Rain must not run through the deck cover of our drone where the motor sockets come up. Please design the piece that closes that gap.

Each socket is a rigid block, 36 × 16 mm in plan, that stands centred in a 40 × 20 mm window with 5.5 mm corners. The cover is flat there, and the socket's top is 12 mm above it. The socket is fixed to the structure below and the cover is a separate thermoformed sheet, so the two may sit a little off centre and move against each other.

There is no load beyond drizzle, rotor wash and vibration. The plug goes on from above, after the seal is in place, and its two catches reach 8.1 mm down the outside of the socket's long sides. Eight a year.

The gap is 2 mm all round and may shift, so the seal has to be soft and grip the socket by itself. I use a flat ring of closed-cell foam, which doesn't soak up water.

The opening is 34.2 × 14.2 mm, 0.9 mm smaller than the socket on every side, so the foam stays pressed against it when the cover sits off centre. Outside, the ring is 50 × 30 mm. That leaves a 5 mm band on the cover beyond the window's edge for the adhesive. At 4 mm thick it leaves 8 mm of the socket standing clear. The tips of the plug's catches press 0.1 mm into the foam, which gives way, but a thicker sheet would start to get in their way.

Eight pieces don't justify a cutting die, so the rings are laser-cut from sheet.

The model, in CadQuery:

```python
"""Socket seal."""

import cadquery as cq

WINDOW_R = 5.5
COLLAR_SEAL_T, COLLAR_SEAL_W, COLLAR_SEAL_GRIP = 4, 7, 0.9  # thickness, width beyond the socket, and squeeze on each side
ARM_PLUG = (36, 16, 22, 15)


def collar_seal(length, width):
    opening = (
        cq.Workplane("XY")
        .rect(length - 2 * COLLAR_SEAL_GRIP, width - 2 * COLLAR_SEAL_GRIP)
        .extrude(COLLAR_SEAL_T)
        .edges("|Z")
        .fillet(1)
    )
    return (
        cq.Workplane("XY")
        .rect(length + 2 * COLLAR_SEAL_W, width + 2 * COLLAR_SEAL_W)
        .extrude(COLLAR_SEAL_T)
        .edges("|Z")
        .fillet(WINDOW_R)
        .cut(opening)
    )


def make_socket_seal():
    return collar_seal(*ARM_PLUG[:2])


result = make_socket_seal()
```
